The on/off switch of a small drone sits on a circuit board deep in the body, and a finger has to reach it from the top. All heights are from the ground, on the switch's axis.

- Switch plunger: 3.5 mm across, top at 44 mm, travel 0.25 mm. Its own dome returns it.
- The body's deck, from 47.7 to 49 mm, has a 3.4 mm hole.
- The outer cover has a 6.0 mm hole. The sleeve around it ends below at 55.1 mm, and the cover's outer face lies at about 57 mm.
- The piece goes in before the cover and must not fall out afterwards.
- The cover must never hold the switch down.
- Used outdoors with bare or gloved fingers; 50,000 a year.

One round shape does it all: a stem to the switch, a flange to keep it in and a cap for the finger. I mould it in ABS, with the parting line under the flange so that both ends draw freely.

The stem is 2.7 mm across at the switch and 3.0 mm below the flange, so it passes the 3.4 mm hole without rubbing. The cap is 5.6 mm across, 0.2 mm clear all round in the cover. Its top stands at 58 mm, about 1 mm proud, and is still proud after the 0.25 mm travel.

The flange is 7.6 mm across and can't pass the 6.0 mm hole. Its top rests at 54.6 mm, 0.5 mm under the sleeve. That gap absorbs the tolerances of board, switch, deck and cover, so the stack can't press the switch.

The part in OpenSCAD (millimetres):

```openscad
// Power button.

$fn = 96;

BOARD_Z = 36;
BOARD_T = 1.0;
BUTTON_D = 5.6;
BUTTON_SEAT = 54.6;
BUTTON_TOP = 58;
SWITCH_H = 7;

RIM_R = 0.6;
RIM = [BUTTON_D / 2 - 0.08, BUTTON_TOP - 0.2];

stem = BOARD_Z + BOARD_T + SWITCH_H;

// Points of an arc about centre c, from angle a to angle b.
function arc(c, r, a, b, steps = 24) =
    [for (i = [0:steps]) let (t = a + (b - a) * i / steps) c + r * [cos(t), sin(t)]];

// The rim's rounding runs between the normals of the drafted side and the sloping top.
side = atan((BUTTON_D / 2 - RIM[0]) / (RIM[1] - BUTTON_SEAT));
top = 90 - atan((BUTTON_TOP - RIM[1]) / RIM[0]);
middle = (side + top) / 2;
rim_centre = RIM - RIM_R / cos((top - side) / 2) * [cos(middle), sin(middle)];

module button() {
    rotate_extrude()
        polygon(concat(
            [
                [0, stem],
                [1.35, stem],
                [1.5, BUTTON_SEAT - 1],
                [BUTTON_D / 2 + 1, BUTTON_SEAT - 1],
                [BUTTON_D / 2 + 1, BUTTON_SEAT],
                [BUTTON_D / 2, BUTTON_SEAT]
            ],
            arc(rim_centre, RIM_R, side, top),
            [[0, BUTTON_TOP]]
        ));
}

button();
```
